A control screen hangs on a level arm that swings at the end of a cart. Design the fixed half of its pivot. The datum is the pivot's axis at the arm's mid-height; x points to the cart.

The cart's wall is steel sheet with a rail behind it. Its flat face stands at x = 50.5 and is 70 mm tall, centred on the datum. The arm is a 50 mm square tube that begins 25 behind the pivot. It turns on an M10 bolt between two 1 mm friction washers. It swings from 88.5° to 170° clockwise of x, seen from above. At each end it meets an upright 12 mm pin, at (-42.8, 23.9) and (31.8, -29.2).

Screen and arm load the pivot with about 30 N m; add 100 N from somebody leaning on the screen, 442 out. The cart is coated after joining. Output is 150 a year.

The arm needs support above and below, so I bend a fork from 4 mm S235, 80 mm wide, and weld its back to the wall. One bent strip replaces three welded plates and keeps the legs parallel.

The legs are 52.5 mm apart inside: the 50 mm arm, two washers and 0.5 for the coating. At about 0.08 mm on each facing side of arm and legs, a gap of 52 mm would be 0.3 mm too tight. The bolt takes up the 0.2 mm that is left and draws the legs onto the washers. Outside, the fork is 60.5 high and fits the wall's 70 mm flat. The arm's rear corners sweep a radius of 35.4, and the fork's back begins at 46.5, so the arm turns freely.

The load is 30 + 100 x 0.442 = 74 N m. Over 56.5 mm between the legs' middles, that is 1.3 kN on each. With the arm sideways, it bends a leg in its own plane at about 16 N/mm².

The 10.2 mm pivot hole and both 12 mm pin holes are drilled through the two legs in line, after bending. The legs run 54 mm beyond the pivot to hold the farther pin.

CAD program (CadQuery, mm):

```python
"""Pivot bracket."""

import math
import cadquery as cq

FRAME_L = 1186
TUBE = 50
SKIN = 1.5
PORTALS = (-443, 393, (FRAME_L - TUBE) / 2)  # the cart's posts, along its length; the first stand behind the wall
NOTCH_X = PORTALS[0] - TUBE / 2 - SKIN
PIVOT = (-520, -250, 630)
SWING = -103.5
BRACKET_T, BRACKET_W, BRACKET_TIP, WASHER_T = 4, 80, 54, 1
COAT_ROOM = 0.5  # between the legs, for the coating on the facing sides of arm and legs
PIVOT_HOLE = 10.2
SWING_RANGE, STOP_PIN, STOP_ALONG = [-66.5, 15], 12, (38, 30)  # a pin at each end, so far along the arm


def polar(radius, angle, z=0):
    return cq.Vector(radius * math.cos(math.radians(angle)), radius * math.sin(math.radians(angle)), z)


BRACKET_H, BRACKET_BACK = TUBE + 2 * (WASHER_T + BRACKET_T) + COAT_ROOM, NOTCH_X - PIVOT[0]
SWING_STOPS = [polar(along, SWING + end) + polar((TUBE + STOP_PIN) / 2, SWING + end + side) for end, along, side in zip(SWING_RANGE, STOP_ALONG, (-90, 90))]


def block(back, height, radius):
    """A block from the bracket's tip to its back, with the two bends' radius at the back."""
    return (
        cq.Workplane("XY", origin=(-BRACKET_TIP, 0, 0))
        .box(BRACKET_TIP + back, BRACKET_W, height, centered=(False, True, True))
        .edges("|Y and >X")
        .fillet(radius)
    )


fork = (
    block(BRACKET_BACK, BRACKET_H, 2 * BRACKET_T)
    .cut(block(BRACKET_BACK - BRACKET_T, BRACKET_H - 2 * BRACKET_T, BRACKET_T))
    .copyWorkplane(cq.Workplane("XY", origin=(0, 0, BRACKET_H / 2)))
    .pushPoints([(0, 0)])
    .hole(PIVOT_HOLE)
    .pushPoints(SWING_STOPS)
    .hole(STOP_PIN)
)

result = fork
```
